Hold an obstacle sensor inside a narrow pocket in a vehicle's nose, so that it looks straight ahead and can be set for height. Distances are forward from the pocket's back wall and sideways from the centreline; heights are from the floor. Right is as seen from in front of the vehicle.

- Pocket: 62 mm wide inside. Its back wall, 2 mm thick, has two 5 mm holes on the centreline at heights 122 and 150, reached from behind.
- Sensor: 36 wide, 0.24 kg, its back 9 mm forward of the wall, its body from height 47 to 131. Two M4 threads in its right side, 57 mm forward, at heights 70 and 120.
- Its 34 mm round window stands above the body, up to height 159, with its front 72 mm forward. Keep the view ahead open.
- Height adjustment: ±2 mm.
- Jolts: 5 g. 300 a year.

The sensor fixes at its side and the pocket at its back, so an L joins them with one bend. It is 4 mm S235, laser-cut and folded at a 4 mm inside radius. The thickness lets the back leg carry its own M4 threads, so the screws go in from behind the pocket and no nuts are needed inside.

The side leg is 65 mm long and lies flat on the sensor's right side. Two upright slots, 4.5 wide with 4 mm between end centres, give the ±2 mm of height. Their screws face the pocket's side wall 9 mm away, too close for a common hex key, so the height is set with the bracket out: undo the two back screws and draw it forward. The leg ends 7 mm behind the window's front, so the view ahead stays open, though it trims the far right edge.

The back leg spans 40 mm, from the side leg to the sensor's other side. The bracket is 100 mm high, from 58 to 158, which takes in both pairs of screws. At 5 g the sensor pulls with only 12 N, so stiffness is ample.

The model, in OpenSCAD:

```openscad
/*
Sensor bracket.

The origin is on the floor at the vehicle's middle. Forward is -Y, right as seen from in front is +X,
and the front of the pocket's back wall is at y = -760.
*/

$fn = 96;

CLEAR_4 = 4.5;  // ISO 273 medium
FRAME_T = 4;
PLATE_T = 8;
CASTER_Z = 102;
CASTER_TOP = CASTER_Z + PLATE_T;
POCKET_Y = 760;
SENSOR_SIZE = [36, 64, 84];
SENSOR_Z = 47;
SENSOR_SCREW_Y = -817;
SENSOR_SCREW_Z = [70, 120];
SENSOR_FOLD = [
    [SENSOR_SIZE[0] / 2 + FRAME_T, SENSOR_SCREW_Y - 8],
    [SENSOR_SIZE[0] / 2 + FRAME_T, -POCKET_Y],
    [-18, -POCKET_Y]
];
SENSOR_THREAD_Z = [CASTER_TOP + 12, CASTER_TOP + 40];
EPS = 0.01;

// Section of a bent sheet: path is the outer face of a right-angled bend,
// from its front end to its left end, and the metal lies to its left.
module folded(path, t) {
    low = [path[2].x, path[0].y];
    size = path[1] - low;

    intersection() {
        translate(low) square(size);
        difference() {
            offset(r = 2 * t) bend_core(low, size, t);
            offset(r = t) bend_core(low, size, t);
        }
    }
}

// Its upper right corner is the centre of the bend; the other sides lie well outside the section.
module bend_core(low, size, t) {
    translate(low - [4 * t, 4 * t])
        square(size + [2 * t, 2 * t]);
}

// Upright slot through the side wall, centred on the origin.
module slot(length, d, depth) {
    hull()
        for (z = [-length / 2, length / 2])
            translate([0, 0, z])
                rotate([0, 90, 0])
                    cylinder(d = d, h = depth);
}

difference() {
    translate([0, 0, SENSOR_Z + 11])
        linear_extrude(height = 100)
            folded(SENSOR_FOLD, FRAME_T);

    for (z = SENSOR_SCREW_Z)
        translate([SENSOR_FOLD[0].x - FRAME_T - EPS, SENSOR_SCREW_Y, z])
            slot(4, CLEAR_4, FRAME_T + 2 * EPS);

    for (z = SENSOR_THREAD_Z)
        translate([0, -POCKET_Y + EPS, z])
            rotate([90, 0, 0])
                cylinder(d = 4, h = FRAME_T + 2 * EPS);
}
```
